Lab staff change a rover's batteries through its back, several times a day and without tools. This part closes that opening.

Sizes in mm, y from the centre line, z above the ground:

- The opening is 208 wide and runs from the body's floor at z = 78 up to z = 210, in a rear panel of 2 mm sheet. The door should lie flush with it.
- Two butt hinges, 40 x 40, have their pins at y = 103.5 and their middles at z = 114 and 181. Their holes lie 11.3 from the pin and 12 above and below the middle.
- A quarter-turn latch with an M12 barrel grips 2 mm sheet; its cam reaches 20.5 and must catch behind the panel above the opening.
- A separate hold-down rib is riveted to the inner face at y = 0 and ±68, z = 172.
- A foam pad between door and batteries is the only steady load; the batteries are stopped elsewhere.
- 200 are needed each year.

Since the batteries are stopped elsewhere, the door only closes the bay, squeezes a foam pad and carries the rib. A flat plate is enough, without folded edges, which would also take room from the batteries. It is 2 mm 5052, the thickness that the latch grips and the one that lies flush with the panel.

The plate is 206 x 129 mm with 3 mm corners. That leaves 1 mm at the sides and top, and 2 mm above the floor.

All holes are laser-cut in the same pass: four of 3.2 mm for the hinge rivets, three for the rib, and one of 12.2 mm for the latch. The latch sits on the centre line at z = 195. From there its cam reaches z = 215.5, which is 5.5 mm behind the panel's edge. Powder coating finishes the plate before the hinges are riveted on.

The model, in CadQuery:

```python
"""Battery door, drawn lying flat: x is the brief's y, y is its z, and z runs from the outer face into the body."""

import cadquery as cq

SHEET = 2
RIVET_HOLE = 3.2
BATTERY_PITCH = 68
BAYS = (-BATTERY_PITCH, 0, BATTERY_PITCH)
RIB_RIVET_Z = 172
DOOR_HALF = 103
DOOR_Z = (80, 209)
LATCH_Z = 195
LATCH_THREAD = 12
HINGE_Y = 103.5
HINGE_ZS = (114, 181)
HINGE_HOLE = (11.3, 12)


def hinge_holes(side):
    return [(HINGE_Y + side * HINGE_HOLE[0], z + s * HINGE_HOLE[1]) for z in HINGE_ZS for s in (-1, 1)]


door = (
    cq.Workplane("XY")
    .center(0, sum(DOOR_Z) / 2)
    .rect(2 * DOOR_HALF, DOOR_Z[1] - DOOR_Z[0])
    .extrude(SHEET)
    .edges("|Z")
    .fillet(3)
)
rivet_holes = (
    cq.Workplane("XY")
    .pushPoints(hinge_holes(-1) + [(y, RIB_RIVET_Z) for y in BAYS])
    .circle(RIVET_HOLE / 2)
    .extrude(SHEET)
)
latch_hole = cq.Workplane("XY").center(0, LATCH_Z).circle(LATCH_THREAD / 2 + 0.1).extrude(SHEET)

result = door.cut(rivet_holes).cut(latch_hole)
```
